- Carries one arm of a toy robot, swings it with the walk, and lets a child set the arm by hand.
- Datum: shoulder axis; x outward from the robot's middle.
- Torso bearing: 13.4 mm bore, x = 31.8 to 38.1, in two halves split front and back.
- Arm: its wall, x = 38.15 to 41.4, also has a 13.4 mm bore split front and back. Tilt of the arm must stay under 1°. The arm's face and the torso's, which is 20.8 mm across, meet at the split and each fall away from it by 0.6° of draft to front and back.
- An 11 × 1.5 mm O-ring between rocker and arm gives the holding friction, about 150 N mm.
- Leg lever: a slot 4.25 mm wide at x = 24 to 27, meeting the rocker 30.5 mm below the axis. Swing: 12° each way.
- Stop blocks in the arm, x = 40.6 to 44.5, outside a radius of 8.8 mm, must meet the rocker at 90° forward and 30° back.
- Lamp leads with a 5.9 × 4.5 mm plug pass through the shoulder.
- 200,000 a year.

The plug decides the axle. Its diagonal is 7.4 mm, so the bore is 7.8 mm, and a 13.2 mm journal leaves about 1.5 mm of wall under the O-ring groove. The groove's 11 mm floor squeezes the ring by about 0.3 mm in the arm's bore.

A collar inside the torso and a flange inside the arm, both 16.8 mm across, hold the two walls together with 0.22 mm of float. Between flat faces the tilt would be 0.22/(8.4 + 10.4), or about 0.7°. But the torso's and the arm's faces meet on a ridge, on which 0.6° of draft each lets the arm rock by 0.6 + 0.6 = 1.2° about the vertical; collar and flange don't prevent it, as they allow 0.22/8.4, or 1.5°. With that draft the arm misses the 1° limit by at least 0.2°. Cutting the float instead would take it from the flange, whose 0.12 mm gap to the arm's wall already shrinks by 0.09 mm when the arm is set 90° forward and their drafts cross. The designers of torso and arm are therefore asked for 0.2° of draft on each of the two meeting faces, polished along the draw; the rocker is drawn for that, and keeps its float. That leaves 0.4° of rocking and (0.22 − 8.4 × 0.007)/(8.4 + 10.4), or 0.5°, of float: about 0.9° in all. Split bearings let both close round the finished axle.

A tapering web runs down to a 3.9 mm pin for the lever's slot. Ring friction puts 150/30.5 = 4.9 N on it.

A finger 7 mm wide reaches to 13.6 mm below the axis and meets each stop with its flank, so the leads cannot be wound up.

Acetal suits the plain bearings. The mould parts through the axle, and one side core forms the bore.

The model, in CadQuery:

```python
"""Arm rocker."""

import math
import cadquery as cq

RIB_DRAFT = 0.6
ROCKER = 30.5
SHOULDER_PAD_X = (31.8, 38.1)
CRANK_PIN_D = 4
LEVER_X = (24, 27)
DRUM_X = SHOULDER_PAD_X[1] + 0.05
FINGER = (3.5, 13.6)
ROCKER_X = (28.6, 31.5)
AXLE_D = 13.2
AXLE_BORE = 7.8
O_RING = (11, 1.5)
O_GROOVE = 2
THRUST_R, AXLE_COLLAR_X = 8.4, (30.2, SHOULDER_PAD_X[0] - 0.05)
ARM_WALL_X, FLANGE_X = 41.4, (41.52, 44.4)  # inner face of the arm's wall, and the axle's flange behind it


def turned(*points, z=0):
    """A solid of revolution about the line along x at height z, from points (x, radius)."""
    return cq.Workplane("XZ", origin=(0, 0, z)).polyline(points).close().revolve(360, (0, 0, 0), (1, 0, 0))


def between(x0, x1, draft=RIB_DRAFT):
    """All that lies between two faces across x, which lean together on both sides of the parting y = 0."""
    reach = 40
    lean = reach * math.tan(math.radians(draft))
    points = [(x0, 0), (x0 + lean, -reach), (x1 - lean, -reach), (x1, 0), (x1 - lean, reach), (x0 + lean, reach)]
    return cq.Workplane("XY").polyline(points).close().extrude(100, both=True)


def make_rocker():
    """The arm's hollow axle, with a groove for the friction ring, and the crank that the leg's lever swings.
    Collar and flange hold the arm's face against the torso's with 0.22 of end float. With the 0.2 degrees of draft asked for on both faces, the arm tilts by about 0.9 degrees at most"""
    (inner, outer), r, ring, (half, reach) = ROCKER_X, AXLE_D / 2, (DRUM_X + ARM_WALL_X) / 2, FINGER
    groove_r = O_RING[0] / 2 + 0.02
    axle = turned(
        (inner - 0.1, 0),
        (inner + 0.1, r),
        (ring - O_GROOVE / 2 - 0.05, r),
        (ring - O_GROOVE / 2, groove_r),
        (ring + O_GROOVE / 2, groove_r),
        (ring + O_GROOVE / 2 + 0.05, r),
        (FLANGE_X[0] + 1, r),
        (FLANGE_X[0] + 1, 0),
    )
    web = (
        cq.Workplane("YZ", origin=(inner - 1, 0, 0))
        .polyline([(-r - 0.3, -1), (-3, -ROCKER - 3), (3, -ROCKER - 3), (r + 0.3, -1)])
        .close()
        .extrude(outer - inner + 2)
        .edges("|X")
        .edges("<Z")
        .fillet(2.7)
        .intersect(between(inner + 0.15, outer))
    )
    rocker = axle.union(web)
    for x0, x1 in (AXLE_COLLAR_X, FLANGE_X):
        disc = cq.Workplane("YZ", origin=(x0 - 1, 0, 0)).circle(THRUST_R).extrude(x1 - x0 + 2)
        rocker = rocker.union(disc.intersect(between(x0, x1)))
    finger = (
        cq.Workplane("YZ", origin=(FLANGE_X[0] + 0.2, 0, 0))
        .center(0, (1 - r - reach) / 2)
        .rect(2 * half, reach + 1 - r)
        .extrude(FLANGE_X[1] - FLANGE_X[0] + 0.8)
        .intersect(between(FLANGE_X[0] + 0.3, FLANGE_X[1]))
    )
    crank_pin = turned(
        (LEVER_X[0] - 0.4, 0),
        (LEVER_X[0] - 0.4, CRANK_PIN_D / 2 - 0.4),
        (LEVER_X[0], CRANK_PIN_D / 2 - 0.05),
        (outer - 1, CRANK_PIN_D / 2 - 0.05),
        (outer - 1, 0),
        z=-ROCKER,
    )
    return rocker.union(finger).union(crank_pin).cut(rocker_bore())


def rocker_bore(length=19):
    x, r = ROCKER_X[0] - 1, AXLE_BORE / 2
    return turned((x, 0), (x, r), (x + length, r + length * math.tan(math.radians(RIB_DRAFT))), (x + length, 0))


result = make_rocker()
```
